- Closes the bottom of a sliding aluminium column and catches the carriage that runs down it.
- Datum: the middle of the column's rear face, at its foot. The column is 207 mm wide, 210 mm along its front edge, and 44 mm deep. It has four M6 screw ports, 18 mm deep, 64 mm left and right and 12 and 34 mm forward.
- The carriage lands on two bought rubber buffers, 20 mm in diameter with M6 studs 9 mm long. They stand 135 mm left and right and 27 mm forward, with their feet level with the column's.
- With a full load the carriage weighs 43 kg.
- Two guide rails pass directly behind the rear face, 9 mm below the foot.
- The floor is 45 mm below the foot. Wet mortar falls here.
- 300 a year.

The buffers stand 31 mm outside the column, so the plate is a beam hung from the screw ports. Each buffer carries 43 × 9.81 / 2 = 211 N, 71 mm from the nearest screws: 15 N m. Across the two screw holes, 9.53 mm plate is stressed to 32 N/mm², or 64 N/mm² if one buffer takes it all. That leaves 6061-T6 ample room for a hard landing.

The thickness also suits the buffers, whose 9 mm studs thread in fully and end just short of the underside.

The plate is 292 mm wide, to carry the whole foot of each buffer, and 44 mm deep like the column. Its rear edge stays level with the column's back, so the rails pass behind it. Four 6.6 mm holes take the screws into the ports. It is laser cut, drilled and tapped in a jig. Wet mortar etches aluminium, so it has to be washed off. Its 6 mm corners don't catch.

CAD program (CadQuery, mm):

```python
"""Foot plate. Origin under the middle of its rear edge, 9.53 below the brief's datum; y forward, z up."""

import cadquery as cq

PLATE = 6.35
HEAVY = 9.53
TUBE = 40
PITCH_Y = 480
MAST_FRONT = PITCH_Y + TUBE / 2
GUIDE_H = 30
STAGE_HALF = 103.5
STAGE_DEEP = 44
STAGE_BACK = MAST_FRONT + PLATE + GUIDE_H
SIDE_RAIL_Y = STAGE_BACK + 27
WEB_X = 64
PORTS = [(x, y) for x in (-WEB_X, WEB_X) for y in (12, 34)]
SHIM_T = 0.46  # under each block; picked from 0.3 to 0.61 so that the carriage closes without side load
CARRIAGE_X = STAGE_HALF + GUIDE_H + SHIM_T
FOOT_BUFFER_X = CARRIAGE_X + 1
CLEAR = {3: 3.4, 4: 4.5, 5: 5.5, 6: 6.6, 8: 9, 10: 11, 12: 13, 16: 17}
SIDES = (-1, 1)

plate = (
    cq.Workplane("XY")
    .box(2 * 146, STAGE_DEEP, HEAVY, centered=(True, False, False))
    .edges("|Z")
    .fillet(6)
)
port_holes = cq.Workplane("XY").pushPoints(PORTS).circle(CLEAR[6] / 2).extrude(HEAVY)
buffer_holes = (
    cq.Workplane("XY")
    .pushPoints([(s * FOOT_BUFFER_X, SIDE_RAIL_Y - STAGE_BACK) for s in SIDES])
    .circle(6 / 2)
    .extrude(HEAVY)
)

result = plate.cut(port_holes).cut(buffer_holes)
```
